- Lower deck of a planting drone's body; a like deck lies 37 mm above. Five a year.
- Datum: plate centre; (x,y) in mm.
- M4 screws: arm roots, 172 and 192 out along each diagonal, 17 to either side; battery cages (±70,±149) and (±149,±70); legs (±103,±26) and (±141,±26); chute flange, 33 out on the diagonals; air brackets (84,64), (84,114), (−25,134), (15,134).
- M5 screws: planting cylinder (±10,70).
- M3 screws for the power board, 2.9 mm tapping screws for the rest: tank x 59 and 81, y −132 and −60; air reservoir (−93,96), (−71,96); power board (±42,−76), (±42,−124).
- The chute enters through the centre, 47 mm across its keys.
- Cables pass at (−44,99) in an 18 x 37 mm rubber edging, corners 5 mm.
- Each arm root pulls outward with 1.6 kN.
- Cages stand 160.5 mm from the centre; arms fold beyond 200 mm on the diagonals.
- Live power leads lie on it; damp, muddy sites.

The plate ties everything together in one plane, so it is a flat sheet with all its holes made in one setting on the router. Phenolic laminate insulates, which matters under a power board.

At 4 mm thick, an arm's 1.6 kN spreads over four M4 screws. That is 400 N / (4 x 4 mm) = 25 MPa on the hole walls, which laminate carries.

The outline is a 320 mm square, 0.5 mm short of the cages. Its corners are cut off at 199.5 mm so that the arms can fold past them, and all corners are rounded to 6 mm.

The centre hole is 48 mm, so the chute drops in with its keys already bonded. Screw holes have normal clearance: 4.5 mm for M4, 5.5 mm for M5, and 3.4 mm for M3 and the tapping screws.

Two 40 x 56 mm windows at x = ±70 save about 25 g.

The part in CadQuery (millimetres):

```python
"""Bottom plate."""

from math import cos, radians, sin
import cadquery as cq

CLEAR = {2: 2.4, 2.5: 2.9, 3: 3.4, 4: 4.5, 5: 5.5, 6: 6.6}
PLATE_T = 4
PLATE_HALF = 160
PLATE_WINDOW = (70, 40, 56)  # centre x, length, width
CABLE_SHAFT = (-44, 99, 18, 37)  # x, y, width, length
SHAFT_CORNER = 5
ARM_ANGLES = [-45, 45, 135, 225]
FORK_WALL = 200
FORK_HOLES = [(u, v) for u in (172, 192) for v in (-17, 17)]
LUG_X = 70
LUG_Y = 149
LEG_X = 122
LEG_HOLES = [(x, y) for x in (-19, 19) for y in (-26, 26)]
INNER_D = 44
KEY_D = 1.5
SPOOL_BOLTS = 33
MOUNT_HOLES = 10
PLANT_Y = 70
TANK_X = 70
TANK_CRADLES = (-132, -60)
CRADLE_HOLES = 11
PANEL_BOLTS = [(84, 64), (84, 114)]
BUFFER_X = -82
BUFFER_Y = 96
VALVE_BOLTS = [(-25, 134), (15, 134)]
PDB_Y = -100
PDB_HOLES = [(x, y) for x in (-42, 42) for y in (-24, 24)]


def polar(radius, angle):
    return radius * cos(radians(angle)), radius * sin(radians(angle))


def turned_points(points, angles):
    return [
        (x * cos(radians(a)) - y * sin(radians(a)), x * sin(radians(a)) + y * cos(radians(a)))
        for a in angles
        for x, y in points
    ]


FORK_BOLTS = turned_points(FORK_HOLES, ARM_ANGLES)
LUG_BOLTS = turned_points([(-LUG_X, -LUG_Y), (LUG_X, -LUG_Y)], (0, 90, 180, 270))
SPACER_BOLTS = turned_points([(LEG_X + x, y) for x, y in LEG_HOLES], (0, 180))
SPOOL_SCREWS = [polar(SPOOL_BOLTS, a) for a in ARM_ANGLES]
CRADLE_BOLTS = [(x + side * CRADLE_HOLES, y) for x, y in [*[(TANK_X, y) for y in TANK_CRADLES], (BUFFER_X, BUFFER_Y)] for side in (-1, 1)]
PDB_BOLTS = [(x, PDB_Y + y) for x, y in PDB_HOLES]


def plate_blank():
    corners = (
        cq.Workplane("XY")
        .rect(2 * FORK_WALL - 1, 2 * FORK_WALL - 1)
        .extrude(PLATE_T)
        .rotate((0, 0, 0), (0, 0, 1), 45)
    )
    windows = (
        cq.Workplane("XY")
        .pushPoints([(PLATE_WINDOW[0], 0), (-PLATE_WINDOW[0], 0)])
        .rect(*PLATE_WINDOW[1:])
        .extrude(PLATE_T)
        .edges("|Z")
        .fillet(8)
    )
    shaft = (
        cq.Workplane("XY")
        .center(*CABLE_SHAFT[:2])
        .rect(*CABLE_SHAFT[2:])
        .extrude(PLATE_T)
        .edges("|Z")
        .fillet(SHAFT_CORNER)
    )
    return (
        cq.Workplane("XY")
        .rect(2 * PLATE_HALF, 2 * PLATE_HALF)
        .extrude(PLATE_T)
        .intersect(corners)
        .edges("|Z")
        .fillet(6)
        .cut(windows)
        .cut(shaft)
    )


plate = (
    plate_blank()
    .faces(">Z")
    .workplane(origin=(0, 0, PLATE_T))
    .pushPoints([(0, 0)])
    .hole(INNER_D + 2 * KEY_D + 1)
    .pushPoints(FORK_BOLTS + LUG_BOLTS + SPACER_BOLTS + SPOOL_SCREWS + PANEL_BOLTS + VALVE_BOLTS)
    .hole(CLEAR[4])
    .pushPoints([(-MOUNT_HOLES, PLANT_Y), (MOUNT_HOLES, PLANT_Y)])
    .hole(CLEAR[5])
    .pushPoints(CRADLE_BOLTS + PDB_BOLTS)
    .hole(CLEAR[3])
)

result = plate
```
